We need 3,000 a year of the sliding jaw for a small gripper. Datum: the guide's centre line where it meets the gripper's axis, jaws shut; X outward, Z up. The jaw moves 4 mm outward and must stay inside X 32.5. The aluminium channel is 14 mm wide, from Z -6.3 to 6.7. A rib on each wall leaves 9 mm between tips, is 4.5 mm high at the tip and has 30° flanks. A wedge drives the jaw along a slope through X 1.7, Z 1.4, at 38.7° to Z, which runs outward as it falls; the wedge rises 5 mm to open the jaws. On the slope, from Z -6.1 to 1.4 when shut, stands a T-hook with a 0.4 mm lead-in at its foot: neck 3 wide and 2.6 high, head 5.8 wide and 2.5 high. It can pull with 760 N square to the slope. A lid covers the middle up to X 8.7, Z 7.7. Fingers take two M3 screws 12 mm apart with 5 mm sleeves. Static moments reach 25 Nm. Greased once, for ten million cycles.

Both the guide flanks and the hook slot slide under load, so the jaw is 16MnCr5, milled, case-hardened and ground where it works. It ends at X 27.5, which leaves 1 mm inside the limit when open.

The flanks have 0.04 mm of play and carry the load; the other guide faces stand 0.1 mm clear. Both ends of each flank fall away by 0.3 mm over 1 mm, so that no edge scrapes the coated ribs. Two grease grooves cross the flanks on each side.

The T-slot is 6 mm wide inside a waist of 8.8 mm, leaving walls of 1.4 mm, thick enough to keep a tough core under a thin case. With the jaw open, the hook's pull bears on about 2 x 1.3 x 7.8 mm of lip, some 37 MPa. The slot is open at the top, with a lead-in, so the hook can enter from above.

A pad 18 x 9 mm rises to Z 8.2, lifting the fingers 0.5 mm over the lid.

CAD program (CadQuery, mm):

```python
"""Jaw. The origin is where the guide's centre line meets the gripper's axis, with the jaws shut.

HEIGHT and the constants that end in _Z count from the gripper's base, 40.3 mm below the origin."""

from math import atan2, cos, degrees, radians, sin, tan
import cadquery as cq

HEAD_L = 65
HEIGHT = 47
LEAD = 0.3  # lead-in chamfers
EDGE = 0.2  # broken edges
GUIDE_W, FLOOR_Z = 14, 34
RIB_Z, RIB_GAP, RIB_TIP, RIB_ANGLE = 40.3, 9, 4.5, 30
FLANK_PLAY = 0.04  # on each flank, with room for the hard coat
FREE_PLAY = 0.1  # on faces that carry nothing
RAMP_L = 1  # both ends of each jaw flank fall away by a lead-in over this length, so that no edge scrapes the coat
JAW_STROKE = 4
PISTON_STROKE = 5
WEDGE_ANGLE = degrees(atan2(JAW_STROKE, PISTON_STROKE))
WEDGE_Z = 34.2
WEDGE_H = 7.5
CREST = 3.4
NECK_W, NECK_T, HOOK_W, HOOK_T = 3, 2.6, 5.8, 2.5  # the T-hooks, with room for a grinding wheel over each working face
HOOK_PLAY = 0.05
JAW_END = 27.5
JAW_NOSE = 1.8  # the T-slot's lips begin below its mouth, so a jaw can be pushed home against its hook
PAD_L, PAD_W, PAD_H = 18, 9, 1.5
PAD_X, PAD_Z = JAW_END - PAD_L / 2, HEIGHT + PAD_H
FINGER_PITCH, FINGER_THREAD = 12, 7  # M3
SLEEVE_SEAT = 5
SLEEVE_SEAT_H = 2
GREASE_D, GREASE_DEPTH, GREASE_R, GREASE_X = 2, 0.25, 1.2, (16, 23)
PITCH = {2: 0.4, 2.5: 0.45, 3: 0.5, 4: 0.7, 5: 0.8}
CORE = {2: 1.6, 2.5: 2.05, 3: 2.5, 4: 3.3, 5: 4.2}


def core_depth(size, depth):
    """How deep the core hole of a blind thread is drilled."""
    return round(depth + 1.6 * PITCH[size], 1)


def seated_thread(size, depth, seat, seat_h, lead):
    """A blind thread under a sleeve seat, down from the origin; its core hole ends in the point of a 118 degree drill."""
    r, core, seat_r, bottom = size / 2, CORE[size] / 2, seat / 2, core_depth(size, depth)
    profile = [
        (0, 0),
        (seat_r + lead, 0),
        (seat_r, -lead),
        (seat_r, -seat_h),
        (r, -seat_h),
        (r, -depth),
        (core, -depth),
        (core, -bottom),
        (0, -bottom - core / tan(radians(59))),
    ]
    return cq.Workplane("XZ").polyline(profile).close().revolve(360, (0, 0), (0, 1))


def slope_plane(offset, z0):
    """A plane parallel to the wedge's +X slope and offset from it, in a piece whose origin is at height z0; its x runs along Y."""
    a = radians(WEDGE_ANGLE)
    origin = (CREST / 2 + offset * cos(a), 0, WEDGE_Z + WEDGE_H - z0 + offset * sin(a))
    return cq.Plane(origin=origin, xDir=(0, 1, 0), normal=(cos(a), 0, sin(a)))


def slope_x(offset, z):
    """X of that plane at the housing's height z, with the jaws shut."""
    a = radians(WEDGE_ANGLE)
    return CREST / 2 + offset / cos(a) + (WEDGE_Z + WEDGE_H - z) * tan(a)


def guide_side(flank, free):
    """One side of the guide's section from floor to top, about the rib's centre line, drawn in by the play."""
    wall, tip, a = GUIDE_W / 2 - free, RIB_GAP / 2 - free, radians(RIB_ANGLE)
    rise = lambda y: RIB_TIP / 2 + (y - RIB_GAP / 2) * tan(a) + flank / cos(a)
    return [(wall, FLOOR_Z - RIB_Z + free), (wall, -rise(wall)), (tip, -rise(tip)), (tip, rise(tip)), (wall, rise(wall)), (wall, HEIGHT - RIB_Z - free)]


def guide_section(flank=0, free=0):
    side = guide_side(flank, free)
    return side + [(-y, z) for y, z in reversed(side)]


def grease_path(x):
    """The centre line of a grease groove, across the +Y flanks of a jaw."""
    lift, a = GREASE_D / 2 - GREASE_DEPTH, radians(RIB_ANGLE)
    y, z = guide_side(FLANK_PLAY, FREE_PLAY)[3]
    low, high = y + lift, GUIDE_W / 2 + GREASE_D / 2
    rise = lambda u: z + (u - y) * tan(a) - lift / cos(a)
    points = [(x, high, -rise(high)), (x, low, -rise(low)), (x, low, rise(low)), (x, high, rise(high))]
    return cq.Wire.makePolygon([cq.Vector(*p) for p in points]).fillet(GREASE_R)


def ramp_starts(k):
    """Where a jaw's upper (k = 1) or lower flanks begin to fall away, toward the nose and toward the end."""
    lip = RIB_Z + k * guide_side(FLANK_PLAY, FREE_PLAY)[4][1]
    return max(JAW_NOSE, slope_x(2 * FREE_PLAY, lip)) + RAMP_L, JAW_END - RAMP_L


top, reach = HEIGHT - FREE_PLAY - RIB_Z, 2 * HEAD_L
pad = cq.Workplane("XY", origin=(PAD_X, 0, top)).box(PAD_L, PAD_W, PAD_H + FREE_PLAY, centered=(True, True, False))
jaw = (
    cq.Workplane("YZ", origin=(JAW_NOSE, 0, 0))
    .polyline(guide_section(FLANK_PLAY, FREE_PLAY))
    .close()
    .extrude(JAW_END - JAW_NOSE)
    .union(pad)
    .faces(">Z")
    .edges()
    .chamfer(EDGE)
)

# Sloping nose, and the T-slot for the wedge's hook
nose = cq.Workplane(slope_plane(2 * FREE_PLAY, RIB_Z)).rect(reach, reach).extrude(-reach)
neck = cq.Workplane(slope_plane(0, RIB_Z)).rect(NECK_W + 2 * FREE_PLAY, reach).extrude(NECK_T)
hook = (
    cq.Workplane(slope_plane(NECK_T - HOOK_PLAY, RIB_Z))
    .rect(HOOK_W + 2 * FREE_PLAY, reach)
    .extrude(HOOK_T + 2 * HOOK_PLAY)
)
jaw = jaw.cut(nose).cut(neck).cut(hook)

# Lead-ins at the slot's mouth and at both ends of each flank
mouth = (
    cq.Workplane("YX", origin=(0, 0, top))
    .rect(HOOK_W + 2 * (FREE_PLAY + LEAD), 2 * (slope_x(NECK_T + HOOK_T + HOOK_PLAY, top + RIB_Z) + LEAD))
    .extrude(2 * LEAD, taper=45)
)
jaw = jaw.cut(mouth)
groove = guide_side(FLANK_PLAY, FREE_PLAY)[1:5]
for k in (1, -1):
    for way, x in zip((-1, 1), ramp_starts(k)):
        outline = cq.Wire.makePolygon([cq.Vector(x, y, z) for y, z in groove], close=True)
        direction = cq.Vector(way * RAMP_L, 0, k * LEAD) * 3
        ramp = cq.Workplane(obj=cq.Solid.extrudeLinear(cq.Face.makeFromWires(outline), direction))
        jaw = jaw.cut(ramp).cut(ramp.mirror("XZ"))

# Finger threads under their sleeve seats
thread = seated_thread(3, FINGER_THREAD, SLEEVE_SEAT, SLEEVE_SEAT_H, LEAD)
for x in (PAD_X - FINGER_PITCH / 2, PAD_X + FINGER_PITCH / 2):
    jaw = jaw.cut(thread.translate((x, 0, PAD_Z - RIB_Z)))

# Grease grooves
for x in GREASE_X:
    path = grease_path(x)
    start = cq.Plane(origin=path.startPoint(), xDir=(1, 0, 0), normal=path.tangentAt(0))
    grease = cq.Workplane(start).circle(GREASE_D / 2).sweep(cq.Workplane(obj=path))
    jaw = jaw.cut(grease).cut(grease.mirror("XZ"))

result = jaw
```
